- A small robot joint drive needs something between its greased reducer and its motor. It carries the rotor's front bearing and keeps the reducer centred on the rotor.
- Datum: the plane where reducer and motor housing meet.
- Reducer side: a Ø30 recess, 1.5 mm deep. Inside it turns a flexible cup, Ø26, ending 0.3 mm before the datum.
- Housing side: a Ø30 recess, 2 mm deep.
- Bearing: 10 × 15 × 4, from 0.8 to 4.8 mm behind the datum, on the rotor's axis.
- The stator's winding starts 5.3 mm behind the datum.
- Load: the rotor's weight and magnetic pull, and about 10 N of thrust along the axis from the reducer; up to about 4,500 rpm.
- Quantity: 240 a year.

Two recesses of the same diameter face each other, so one rim can fit both. I make it Ø29.96 and 3.5 mm long: 2 mm sits in the housing and 1.5 mm stands out as a lip into the reducer. The rim centres the reducer on the rotor, and the two recess floors hold it endways without screws.

The lip is bored to Ø27, which leaves 0.5 mm round the turning cup. The plate inside it stops at the datum, 0.3 mm from the cup's end, and closes off the grease except at the shaft's hole. There the bearing has to stop it, so it must be one with rubber seals.

A Ø19 hub on the motor side gives the bearing its full 4 mm seat, bored to Ø14.99 for a light press. A 0.8 mm shoulder with a Ø13.5 hole stops the outer ring only. The hub ends 0.5 mm before the winding.

The load is small, so plain 6061 does. It is turned, with the bearing seat and the rim's outside within reach from the motor side.

The model, in FreeCAD:

```python
"""Shield 40. Carries the front bearing, keeps the grease from the motor and centres the reducer.
z = 0 is the reducer's output face; the datum, where reducer and housing meet, is z = -12.5, and the motor lies below it."""

import FreeCAD as App
import Part
from FreeCAD import Vector

SLIP = 0.04
TIGHT = 0.02


def section(*corners):
    """A half section to revolve about z, from (diameter, z) or (diameter, z, chamfer)."""
    spots, out = [Vector(c[0] / 2, 0, c[1]) for c in corners], []
    for k, (p, c) in enumerate(zip(spots, corners)):
        out += [p + (q - p).normalize() * c[2] for q in (spots[k - 1], spots[(k + 1) % len(spots)])] if len(c) > 2 else [p]
    return Part.Face(Part.makePolygon(out + [out[0]]))


race = 15
REGISTER = 1.5  # the shield's lip stands so deep in the gear ring
RACE_WIDTH = 4
BEARING_WALL = 4.8
SHIELD_RIM = 2

gear = 12.5  # depth of the gear ring's back
stator = 28  # outside
cup = stator - 2
seat = race - TIGHT / 2

top, foot, pilot = -gear, -gear - BEARING_WALL, stator + 2 - SLIP
profile = section((race - 1.5, top), (cup + 1, top), (cup + 1, top + REGISTER), (pilot, top + REGISTER, 0.3), (pilot, top - SHIELD_RIM, 0.3), (race + 4, top - SHIELD_RIM), (race + 4, foot),
                  (seat, foot, 0.3), (seat, foot + RACE_WIDTH), (race - 1.5, foot + RACE_WIDTH))
shield = profile.revolve(Vector(0, 0, 0), Vector(0, 0, 1), 360)

result = shield
Part.show(result)
```
